- Cushions the shin under the front strap of a powered ankle brace. At push-off the strap pulls the shin back with up to 234 N.
- Datum: the middle of the strap's flat run over the shin.
- Strap: 30 mm wide. Its inner face is flat for 36 mm, then bends round the leg at 58 mm radius on the fixed side and 52 mm on the other.
- One side of the strap is a fixed loop. The other is pulled tight each time the brace is put on, and must slide over this part.
- A buckle lies on the flat, 36 mm wide over its cheeks. Its base stands 1.6 mm inside the strap's inner face. This part sits 2 mm above the strap's middle and must cushion the whole buckle.
- On the fixed side, another pad leaves the last 35° of the bend free.
- Sweat and rubbing. 30 a year.

Shin bone lies close under the skin, and a hard buckle sits right over it. Foam 6 mm thick leaves 4.4 mm under the buckle's base.

The pad is 44 mm high. Set 2 mm above the middle, it reaches from 20 mm below to 24 mm above, past the buckle's sides at 18 mm. It covers the 36 mm flat and 28° of the bend on each side, which leaves 7° to the neighbouring pad. Seen from the front that is 82 mm. The strap presses on only 30 mm of the height, and soft foam spreads little past its edges, so the pressure is 234 / (82 x 30) = 0.095 MPa.

It is cut from sheet as a rectangle with 2.5 mm corners and set to the curve. It is sewn to the fixed loop only. If it were fast on both sides, the pulled strap would drag it across the shin.

The model, in CadQuery:

```python
"""Upper shin pad. X points forward, Y toward the other leg and Z up the shin.

The origin is inside the cuff: the middle of the strap's flat run, on its inner face, is at (73, 11, -2).
The cuff's shell goes round the calf, and its flap carries the strap's fixed loop.
"""

from math import cos, radians, sin
import cadquery as cq

CORNER_R = 2.5
FLAP_T = 2
PAD_T = 6
CUFF_FRONT = 15

SHELL_R = 63           # outside, at both rear corners
BACK_FLAT = 18         # widens the shell
FLAP_R = 58            # outside
FRONT_FLAT = 36
SHIN_H, SHIN_ANGLE = 44, 28  # the shin pad: height, angle to each side

# The strap's bend from the shin to the far side of the shell.
FAR_R = 2 * SHELL_R + BACK_FLAT + FLAP_T - FLAP_R - FRONT_FLAT

flap_center = (CUFF_FRONT, FLAP_R - SHELL_R - FLAP_T)
far_center = (CUFF_FRONT + FLAP_R - FAR_R, flap_center[1] + FRONT_FLAT)


def on_bend(center, radius, angle):
    """A point on a bend, at an angle from straight ahead."""
    return (center[0] + radius * cos(radians(angle)), center[1] + radius * sin(radians(angle)))


flap_inner = FLAP_R - PAD_T
far_inner = FAR_R - PAD_T

result = (
    cq.Workplane("XY")
    .moveTo(*on_bend(flap_center, FLAP_R, -SHIN_ANGLE))
    .threePointArc(on_bend(flap_center, FLAP_R, -SHIN_ANGLE / 2), on_bend(flap_center, FLAP_R, 0))
    .lineTo(*on_bend(far_center, FAR_R, 0))
    .threePointArc(on_bend(far_center, FAR_R, SHIN_ANGLE / 2), on_bend(far_center, FAR_R, SHIN_ANGLE))
    .lineTo(*on_bend(far_center, far_inner, SHIN_ANGLE))
    .threePointArc(on_bend(far_center, far_inner, SHIN_ANGLE / 2), on_bend(far_center, far_inner, 0))
    .lineTo(*on_bend(flap_center, flap_inner, 0))
    .threePointArc(on_bend(flap_center, flap_inner, -SHIN_ANGLE / 2), on_bend(flap_center, flap_inner, -SHIN_ANGLE))
    .close()
    .extrude(SHIN_H / 2, both=True)
    # the corners at both ends
    .edges("%LINE and (not (|Y or |Z))")
    .fillet(CORNER_R)
)
```
